- The cover over the top and front of a lathe chuck, lifted by a handle at its front.
- Datum: the hinge axis, at mid-width.
- It bolts to a flat plate whose top is 6.5 mm below the axis, with M6 holes 41.3 mm to each side, 61.5 and 112.3 mm in front.
- The chuck is 305 mm across, its centre 291 mm in front and 227 mm below. Keep 50 mm between chuck and hood for a window, its fixings and the jaws. Cover the front to below the chuck's centre.
- The chuck must show over at least 135 mm of width. A clear 6.35 mm pane lies inside and needs a 20 mm border.
- Handle: two M6 screws 94 mm apart.
- Load: 100 N downward on the handle. Bare mass up to 2.6 kg.
- Coolant and chips; 400 a year; no tooling budget.

A round chuck wants a round cover, but rolling a strip with a window in it is awkward. Four equal bends of 23.5 degrees come close: a flat top, three 108 mm facets for the pane and a 41 mm lip for the handle. The gap to the chuck is about 60 mm at its narrowest, and the lip ends 41 mm below its centre.

The opening is 152.4 mm wide in a 203.2 mm hood, which leaves strips of 25.4 mm. At their 6.6 mm screw holes the handle load gives 19.3 N m on 56 mm³, about 343 MPa. S355 just carries this, and the pane screwed behind helps; S235 would yield. Sheet of 4 mm would weigh about 2.9 kg, over the limit, while 3 mm gives 2.2 kg.

Laser and press brake need no special tools. A tie left across the opening keeps the strips parallel during bending, and is then removed. Powder coat protects the steel.

CAD program (CadQuery, mm):

```python
"""Hood.

The origin lies at mid-width, where the outsides of the flat top and the first facet meet:
318.5 mm in front of the hinge axis and 3.5 mm below it. y points back, z up.
HOOD_Y and ROW_Y count from a line 3.5 mm in front of the axis.
"""

import math

import cadquery as cq

SHEET, BEND_R, CORNER_R = 3, 6, 3  # 11 gauge low-carbon steel; the strips beside the window need grade S355
CLEAR = {4: 4.5, 5: 5.5, 6: 6.6, 8: 9, 12: 13.5}  # clearance holes, ISO 273
WIDTH, HOOD_Y, HOOD_TOP = 203.2, -315, 286
FACET_L, LIP_L, BEND = 108, 41, 23.5
OPENING_W, OPENING_R, OPENING_FROM, OPENING_TO = 152.4, 6, 29.5, 71.5
SIDE_X, END_X = (WIDTH + OPENING_W) / 4, 59
WINDOW_ROWS = [(0, END_X, 16), (0, SIDE_X, 52), (1, SIDE_X, 63.5), (2, SIDE_X, 54), (2, END_X, 87)]  # facet, x, down the facet
HANDLE_PITCH = 94
HANDLE_AT = 21
ROW_X, ROW_Y, ROW_PITCH, ROWS = 41.3, -58, 50.8, 4
DEPTH_HOLES = [(side * ROW_X, ROW_Y - row * ROW_PITCH) for row in range(ROWS) for side in (-1, 1)]
DEPTH_SCREWS = DEPTH_HOLES[:4]
FACETS = [cq.Location((0, 0, 0), (1, 0, 0), BEND)]
for _ in range(3):
    FACETS.append(FACETS[-1] * cq.Location((0, -FACET_L, 0)) * cq.Location((0, 0, 0), (1, 0, 0), BEND))
WINDOW_SCREWS = [FACETS[facet] * cq.Location((side * x, -down, 0)) for facet, x, down in WINDOW_ROWS for side in (-1, 1)]
HANDLE_SCREWS = [FACETS[3] * cq.Location((half * HANDLE_PITCH, -HANDLE_AT, 0)) for half in (-0.5, 0.5)]


def side_view(frame, y=0, z=0):
    """A point of a frame, as seen along the hinge axis."""
    point = (frame * cq.Location((0, y, z))).toTuple()[0]
    return point[1], point[2]


miter = SHEET * math.tan(math.radians(BEND / 2))
corners = [(HOOD_TOP, 0), *(side_view(facet) for facet in FACETS), side_view(FACETS[3], -LIP_L)]
inner_corners = [
    (HOOD_TOP, -SHEET),
    *(side_view(facet, -miter, -SHEET) for facet in FACETS),
    side_view(FACETS[3], -LIP_L, -SHEET),
]
spans = [(OPENING_FROM, FACET_L + 2 * OPENING_R), (-2 * OPENING_R, FACET_L + 2 * OPENING_R), (-2 * OPENING_R, OPENING_TO)]

# bent strip
hood = (
    cq.Workplane("YZ")
    .workplane(offset=-WIDTH / 2)
    .polyline(corners + inner_corners[::-1])
    .close()
    .extrude(WIDTH)
)
for points, radius in ((corners, BEND_R + SHEET), (inner_corners, BEND_R)):
    for y, z in points[1:-1]:
        hood = hood.edges(cq.selectors.NearestToPointSelector((0, y, z))).fillet(radius)

# corners of the two ends
hood = (
    hood.edges()
    .filter(lambda edge: edge.geomType() == "LINE" and abs(edge.Length() - SHEET) < 0.01)
    .fillet(CORNER_R)
)

# window
for facet, (start, end) in zip(FACETS, spans):
    opening = cq.Workplane("XY").box(OPENING_W, end - start, 4 * SHEET).edges("|Z").fillet(OPENING_R)
    hood = hood.cut(opening.val().moved(facet * cq.Location((0, -(start + end) / 2, 0))))

# screw holes
screw_hole = cq.Workplane("XY").circle(CLEAR[6] / 2).extrude(-2 * SHEET).val()
depth_screws = [cq.Location((x, y - HOOD_Y, 0)) for x, y in DEPTH_SCREWS]
for place in [*WINDOW_SCREWS, *HANDLE_SCREWS, *depth_screws]:
    hood = hood.cut(screw_hole.moved(place))

result = hood
```
